Each bicycle disc caliper has two of these plates, so 400,000 a year; one carries the friction lining of each pad. Take the pad axis as zero, x along the rotor's rim and y away from the hub. A round foot, 14 mm across, presses on the back with 3,000 N, and the rotor drags the pad along x with 1,200 N. The pad slides in a pocket 26 mm wide, open toward the hub, whose roof starts at y = 7 beside a window 16.8 mm wide. In the window two spring legs, sloping at 45° from (±7.7, 11.5) to (±6.8, 10.6), must hold the pad up and let it be pulled out toward the hub by hand. The caliper ends at about y = -15.5. A worn pad has only 1.5 mm of pocket depth to bear on. The copper-based lining is sintered on, with two studs of 3.44 mm at x = ±6.75.

The plate passes the drag to the pocket through its edge. It is 25.7 mm wide, 0.15 mm clear on each side, with 11.1 mm of straight edge. On a worn pad that gives 1,200 / (11.1 × 1.5) = 72 MPa, which S355 takes easily at 2 mm thick.

It is blanked and pierced in one stroke and copper plated, so that the lining bonds to it. Two 3.5 mm holes take the lining's studs.

The shoulders stop at y = 6.6, just under the pocket's roof. Between them two ears rise through the window to y = 12.5. Their undersides slope at 45° like the spring legs, so the legs hold the pad up, yet a firm pull spreads them and lets it go.

Toward the hub a tab 6 mm wide runs to y = -23.5. About 8 mm of it stands out of the caliper, enough for finger and thumb.

CAD program (CadQuery, mm):

```python
"""Pad backing."""

import cadquery as cq

POCKET_X = 13
BACKING_T = 2
PAD_X = POCKET_X - 0.15
PAD_TOP = 6.6
PAD_EAR = [(2.6, 8, 1), (4.4, 12.7, 1), (7.8, 11.9, 1), (5.8, 9.9, 1), (5.8, PAD_TOP, 1)]
PAD_TAB = [(3, -7.5, 2), (3, -23.5, 2)]  # a grip for finger and thumb
BACKING = [*PAD_EAR, (PAD_X, PAD_TOP, 1.5), (PAD_X, -7.5, 1.5), *PAD_TAB]  # right half
STUD_D = 3.5
STUD_PITCH = 13.5


def plate(corners, thickness):
    """A polygonal plate with a radius at each corner."""
    body = cq.Workplane("XY").polyline([c[:2] for c in corners]).close().extrude(thickness)
    for x, y, radius in corners:
        corner = cq.selectors.NearestToPointSelector((x, y, thickness / 2))
        body = body.edges("|Z").edges(corner).fillet(radius)
    return body


def both_sides(half):
    return half + [(-x, *rest) for x, *rest in reversed(half)]


backing = (
    plate(both_sides(BACKING), BACKING_T)
    .faces(">Z")
    .workplane(origin=(0, 0, 0))
    .rarray(STUD_PITCH, 1, 2, 1)
    .hole(STUD_D)
)

result = backing
```
